When a padlock is open, this removable piece keeps its shackle from coming out. It sits in a hole that runs front to back, 5.3 mm beside the axis of a 9.9 mm shackle bore. Measured from the plane through that axis, the body's front face is 10.9 mm forward, an M5 thread reaches to 3.35 mm forward, and a 3.1 mm hole runs on to a flat floor 6.6 mm behind. The 9.5 mm leg has a 7.3 mm neck that must pass freely; the flank below the neck must be caught. A 100 N hand pull presses on the piece with up to 190 N through that slanted flank. It must lie below the face and resist salt air. The yearly need is 20,000.

A headless screw in stainless 304 can sink below the face, and at this volume it is cold headed, with a 2.5 mm hexagon socket and a rolled M5 thread. The thread is only 4.8 mm long. With the tip on the floor of the hole it ends 4.6 mm in front of the bore's axis, clear of the bore, so the leg never rubs on it.

A plain 3 mm shank does the stopping. It overlaps the full leg by 0.95 mm and clears the neck by 0.15 mm with the leg centred; the leg has 0.2 mm of play to each side, so the neck may rub lightly. At most 6.3 mm of it is exposed in the bore, so 190 N bends it to 190 × 6.3/4/2.65 = 113 MPa. The overall length of 16 mm lets the tip seat on the floor, which sets the depth without a shoulder.

The part in CadQuery (millimetres):

```python
"""Stop screw. Its socket end is at Z = 0, which lies 9.4 mm in front of the shackle bore's axis; Z runs to the back, toward the tip."""

import math

import cadquery as cq

EDGE = 0.5
STOP_D = 5
SOCKET_AF = 2.5
STOP_THREAD, STOP_LENGTH, SHANK_D, SOCKET_DEPTH = 4.8, 16, 3, 2.5


def hex_socket(plane, across_flats, depth):
    return (
        cq.Workplane(plane)
        .polygon(6, across_flats / math.cos(math.pi / 6))
        .extrude(depth)
    )


screw = (
    cq.Workplane("XY")
    .circle(STOP_D / 2)
    .extrude(STOP_THREAD)
    .edges("%CIRCLE")
    .chamfer(EDGE)
    .faces(">Z")
    .workplane()
    .circle(SHANK_D / 2)
    .extrude(STOP_LENGTH - STOP_THREAD)
    .faces(">Z")
    .edges()
    .chamfer(EDGE)
    .cut(hex_socket("XY", SOCKET_AF, SOCKET_DEPTH))
)

result = screw
```
